In a welding wire feeder, a 12 mm shaft turns two laminate gears of 36 teeth, module 1.5 and 18 mm wide, each 41.25 mm from it. We need the wheel on that shaft, 200 a year, for up to 12 N m at 60 rpm. The shaft has a 4 x 4 x 16 key and a shoulder; the gears begin 1 mm beyond the shoulder, and a retaining ring sits 20 mm from it. A cover at welding potential surrounds the wheel with a 40 mm bore and must keep 4 mm of air to it.

The centres fix the tooth count: 2 × 41.25 / 1.5 − 36 = 19. The outside diameter is then 31.5 mm, which leaves 4.25 mm of air to the live cover.

Steel against laminate runs quietly and needs little grease, but laminate abrades steel softer than about 400 HB, and the roughened teeth then wear the gears. C45 as delivered is well below that, so the teeth are induction-hardened to 50 to 55 HRC. The blank is turned and reamed, its keyway broached, and the teeth hobbed and then hardened; the bore is gauged again after that.

With the torque shared by two gears, each mesh carries 6 N m / 14.25 mm = 421 N. Over 18 mm of face that is about 50 MPa at the tooth root, and 100 MPa if one gear takes it all.

The pinion is 20 mm wide, from shoulder to ring, so it overlaps the gears by 1 mm at each end and their full face always bears. The bore is 12.02 mm. Between the keyway's corners and the tooth root, 4.3 mm of steel remains.

CAD program (CadQuery, mm):

```python
"""Feed pinion."""

import math
import cadquery as cq

SMALL_KEYWAY = (4.04, 7.8)
MODULE = 1.5
FEED_PINION_TEETH = 19


def bore(d, depth, lead):
    """A bore up from the origin, with a 45 degree lead-in."""
    return (
        cq.Workplane("XZ")
        .polyline([(0, 0), (d / 2 + lead, 0), (d / 2, lead), (d / 2, depth), (0, depth)])
        .close()
        .revolve(360, (0, 0), (0, 1))
    )


def keyway(width, top, length):
    """A broached keyway on the +x side of a bore along z."""
    return cq.Workplane("XY").box(top, width, length, centered=(False, True, False))


def gear_profile(module, teeth, backlash=0.12):
    """Involute teeth of 20 degrees, one of them on +x."""
    pitch = module * teeth / 2
    base, tip, root = pitch * math.cos(math.radians(20)), pitch + module, pitch - 1.25 * module
    involute = lambda r: math.tan(math.acos(base / r)) - math.acos(base / r) if r > base else 0
    half = lambda r: math.pi / 2 / teeth - backlash / 2 / pitch + involute(pitch) - involute(r)
    polar = lambda r, a: (r * math.cos(a), r * math.sin(a))
    low = max(base, root)
    mid = (low + tip) / 2
    step = 2 * math.pi / teeth
    profile = cq.Workplane("XY").moveTo(*polar(root, -half(low)))
    for k in range(teeth):
        a = k * step
        if low > root:
            profile = profile.lineTo(*polar(low, a - half(low)))
        profile = (
            profile.threePointArc(polar(mid, a - half(mid)), polar(tip, a - half(tip)))
            .threePointArc(polar(tip, a), polar(tip, a + half(tip)))
            .threePointArc(polar(mid, a + half(mid)), polar(low, a + half(low)))
        )
        if low > root:
            profile = profile.lineTo(*polar(root, a + half(low)))
        profile = profile.threePointArc(polar(root, a + step / 2), polar(root, a + step - half(low)))
    return profile.close()


FEED_PINION_W = 20

result = (
    gear_profile(MODULE, FEED_PINION_TEETH)
    .extrude(FEED_PINION_W)
    .cut(bore(12.02, FEED_PINION_W, 0.5))
    .cut(keyway(*SMALL_KEYWAY, FEED_PINION_W))
)
```
